A carriage drives itself along a gear rack fixed to the inside wall of a beam tube, and this piece is the ledge that the rack sits on. The rack is 39 mm square in section. Its back stands 13 mm from the wall, and it comes in 1 m and 2 m lengths. Its M8 screws go down through it 12 mm from the back, at 125 mm pitch, the first 62.5 mm from an end. The pinion pushes with 9.2 kN along the rack, 3.5 kN toward the wall and 3.2 kN up or down. Racks must line up within hundredths over several ledges. The ledge must stay clear of the pinion, whose teeth begin 44 mm from the wall. We use 800 a year.

The rack needs a true floor and a true back. I saw 40 mm flat bar to 1,000 mm, so one length serves both racks: one piece under the short, two under the long. It is welded to the tube, and only then milled and ground with its neighbours at one setting, because welding would pull a finished seat out of line.

The finished ledge is 25 mm thick at the wall and 20 mm under the rack. The 5 mm step between them is a shoulder that takes the 3.5 kN push, so the screws don't have to. It reaches 40 mm from the wall and stops 4 mm short of the pinion's teeth.

Eight M8 threads, 16 mm deep, hold each metre. At about 17 kN preload and 0.12 friction they grip with 16 kN, against 9.2 kN of thrust. S235 is enough: bending at the wall is about 25 MPa over a 100 mm length.

The model, in FreeCAD:

```python
"""Rack seat.

The rack's back stands on x = 0 and its underside on z = 0; the tube's wall is at x = 13, and y counts from the middle of the ledge.
TUBE_X, BEAM_IN and RACK_BACK count from the middle of the track.
"""

import FreeCAD as App
import Part
from FreeCAD import Vector

TUBE_X = 210
TUBE_W = 80
BEAM_IN = TUBE_X - TUBE_W / 2
SEAT_STOCK = 5
RACK_L = 2000
RACK_HOLE_PITCH = 125
RACK_HOLE_IN = 12
SHORT_RACK = RACK_L // 2
RACK_BACK = 157
RACK_SEAT_W = 40
RACK_SEAT_T = 25
RACK_SEAT_L = SHORT_RACK
RACK_TAP_DEPTH = 16
RACK_HOLES = {length: [(-RACK_HOLE_IN, (k + 0.5) * RACK_HOLE_PITCH - length / 2) for k in range(length // RACK_HOLE_PITCH)] for length in (RACK_L, SHORT_RACK)}

part = Part.makeBox(RACK_SEAT_W, RACK_SEAT_L, RACK_SEAT_T,
                    Vector(BEAM_IN - RACK_BACK - RACK_SEAT_W, -RACK_SEAT_L / 2, SEAT_STOCK - RACK_SEAT_T))
part = part.cut(Part.makeBox(RACK_SEAT_W, RACK_SEAT_L, SEAT_STOCK,
                             Vector(-RACK_SEAT_W, -RACK_SEAT_L / 2, 0)))
holes = [Part.makeCylinder(8 / 2, RACK_TAP_DEPTH, Vector(x, y, -RACK_TAP_DEPTH))
         for x, y in RACK_HOLES[RACK_SEAT_L]]
part = part.cut(Part.makeCompound(holes))

result = part.removeSplitter()
Part.show(result)
```
